In a wafer robot's lift, one bracket joins the ball nut, the guided apron and the reducer that swings the mast. From the swing axis, with the reducer's seat as height 0, the reducer has a 64 mm body passing down, an 84 mm flange and six M3 screws on a 74 mm circle, and its motor mount hangs below from M5 screws at (43, ±28); the nut, at (0, 100), has a 28 mm body, a flange on top and four M5 screws on a 38 mm circle; the apron, 84 mm wide, stands from x −80 to −65 with its top at −18 mm and M6 threads at x −72.5, y 0 and ±32. Guide carriages lie behind x −80, a fixed motor 60 mm square about (75, 100) stands beside the bracket at the bottom of the stroke, the nut can push with 2000 N, and 20 brackets are needed a year.

Nut, reducer and apron must keep their places to one another, so a single plate of 6061-T6, 20 mm thick, is milled to hold all three.

The reducer sits in a 64.02 mm bore, which centres it. The apron's top enters a step 2 mm deep in the underside and lies against its edge, so the apron is located before its screws are tightened. Towards the nut the plate narrows to 52 mm, which keeps it at least 16 mm from the fixed motor as the lift comes down.

The nut pushes 100 mm beside the mast's axis, so its peak bends the plate with 2000 N × 100 mm = 200 N m. The weakest section crosses the reducer's bore. Of 138 mm of width, the bore takes 64, a screw's counterbore 11 and two M3 threads 6, which leaves 57 mm. Counted at only 18 mm thick because of the step, that is 200 000 / (57 × 18² / 6) = 65 MPa, well within what 6061-T6 bears.

The model, in CadQuery:

```python
"""Lift bracket. Heights count from the floor with the lift down, so the reducer's seat lies at z 400."""

import cadquery as cq

LEAD_IN = 0.5  # chamfer at the mouths of the seats
LIFT_SCREW_Y = 100
SWING_Z = 400
GEAR_PLATE = 20
APRON_XS = (-80, -65)
APRON_TOP = SWING_Z - GEAR_PLATE + 2
GEAR_CENTRES = 42
GEAR_SEAT = 64.02


def seat_bore(spots, d):
    """A bore with a lead-in at its mouth."""
    return spots.cskHole(d, d + 2 * LEAD_IN, 90)


def tapped_holes(spots, d, pitch, length):
    """Blind holes are tapped 1.5 pitches past the tip and drilled 2 further."""
    depth = length + 1.5 * pitch
    return spots.cboreHole(d - pitch, d, depth, depth + 2 * pitch)


back, low = APRON_XS[0], SWING_Z - GEAR_PLATE

bracket = (
    cq.Workplane("XY", origin=(0, 0, low))
    .polyline([
        (back, -48), (58, -48), (58, 48), (26, 60),
        (26, LIFT_SCREW_Y + 24), (-26, LIFT_SCREW_Y + 24), (back, 48),
    ])
    .close()
    .extrude(GEAR_PLATE)
)
bracket = bracket.edges(cq.selectors.NearestToPointSelector((26, 60, low + GEAR_PLATE / 2))).fillet(20)
bracket = bracket.edges("|Z and >X").fillet(14)
bracket = bracket.edges("|Z and >Y").fillet(10)
bracket = bracket.edges("|Z and <X").fillet(5)

# the apron stands in this step
step = (
    cq.Workplane("XY", origin=(APRON_XS[0], 0, low))
    .box(APRON_XS[1] - APRON_XS[0], 2 * LIFT_SCREW_Y, APRON_TOP - low, centered=(False, True, False))
)
bracket = bracket.cut(step)

# lift nut
bracket = seat_bore(bracket.faces(">Z").workplane(origin=(0, LIFT_SCREW_Y, SWING_Z)).pushPoints([(0, 0)]), 28.1)
bracket = tapped_holes(
    bracket.faces(">Z").workplane(origin=(0, LIFT_SCREW_Y, SWING_Z)).polarArray(38 / 2, 45, 360, 4),
    5, 0.8, 10,
)

# apron screws
bracket = (
    bracket.faces(">Z").workplane(origin=(0, 0, SWING_Z))
    .pushPoints([(sum(APRON_XS) / 2, y) for y in (-32, 0, 32)])
    .cboreHole(6.6, 11, 7)
)

# reducer seat
bracket = seat_bore(bracket.faces(">Z").workplane(origin=(0, 0, SWING_Z)).pushPoints([(0, 0)]), GEAR_SEAT)
bracket = tapped_holes(
    bracket.faces(">Z").workplane(origin=(0, 0, SWING_Z)).polarArray(74 / 2, 0, 360, 6),
    3, 0.5, 7,
)
bracket = tapped_holes(
    bracket.faces("<Z").workplane(origin=(0, 0, low)).pushPoints([(GEAR_CENTRES + 1, y) for y in (-28, 28)]),
    5, 0.8, 13,
)

result = bracket
```
